For service, a mixer's half-open lid swings aside with its whole hinge. The hinge's base then turns on a seat that stands on the hood's top. Design this seat. Heights count from the hood's top, positions from the upright swivel axis.

- The base is 320 x 150, turns by 100°, and slides on a 1.5 mm liner glued to the seat.
- The bowl's rim stands 20 mm high and comes within 114 mm of the axis. The base must pass at least 5 mm over it.
- Through the seat go a 40 mm swivel bush and four M12 bolts on 280 x 90. They end in the frame below the hood, which may lie 1 mm off.
- Lid and counterweight weigh 175 kg.
- The hood is 304 stainless steel, and no wash water may get under the seat.

Twelve are needed each year.

The base's corners sweep a radius of up to √(160² + 75²) = 177 mm, well past the 114 mm where the rim begins. Height alone can clear it. With the liner, a 20 mm plate would lift the base 1.5 mm over the rim. A 25 mm plate gives 6.5 mm, so I take that.

The seat has the base's outline, 320 x 150 with 15 mm corners, so the liner is carried everywhere while the hinge is bolted down. It is laser-cut from 304 and drilled. The same steel as the hood lets it be seal-welded all round, which keeps water out at its edge. The weld doesn't guard the holes: water that creeps under the base, or past the bush on which it turns, runs down them and under the seat. Each time the hinge is bolted down, a bead of sealant must therefore go round the base's edge, across the liner to the seat, and round the bush and the bolts' heads.

Bolts and bush belong to the frame, while the seat belongs to the hood. I therefore give the M12 bolts 15.5 mm holes and the 40 mm bush a 42 mm hole, so that the hood can sit a little off without touching them.

The part in FreeCAD (millimetres):

```python
"""Hinge seat."""

import FreeCAD as App
import Part
from FreeCAD import Vector

CLEAR = {4: 4.5, 5: 5.5, 6: 6.6, 8: 9, 10: 11, 12: 13.5, 16: 17.5, 20: 22}  # clearance holes
HINGE_BASE = (320, 150, 15)
HINGE_BOLTS = (280, 90)
HINGE_SEAT_T = 25
SWIVEL_D = 40


def corners(w, h, z=0):
    return [Vector(x * w / 2, y * h / 2, z) for x in (-1, 1) for y in (-1, 1)]


def rounded(w, h, r, t):
    """A plate with round corners."""
    box = Part.makeBox(w, h, t, Vector(-w / 2, -h / 2, 0))
    upright = [e for e in box.Edges if e.BoundBox.ZLength > t / 2]
    return box.makeFillet(r, upright)


def drill(piece, places, d, depth):
    """Holes that run straight down from each place."""
    return piece.cut([Part.makeCylinder(d / 2, depth, p, Vector(0, 0, -1)) for p in places])


t = HINGE_SEAT_T
oversize = 2

plate = rounded(*HINGE_BASE[:2], 15, t)
plate = drill(plate, corners(*HINGE_BOLTS, t), CLEAR[12] + oversize, t)
plate = drill(plate, [Vector(0, 0, t)], SWIVEL_D + oversize, t)

result = plate
Part.show(result)
```
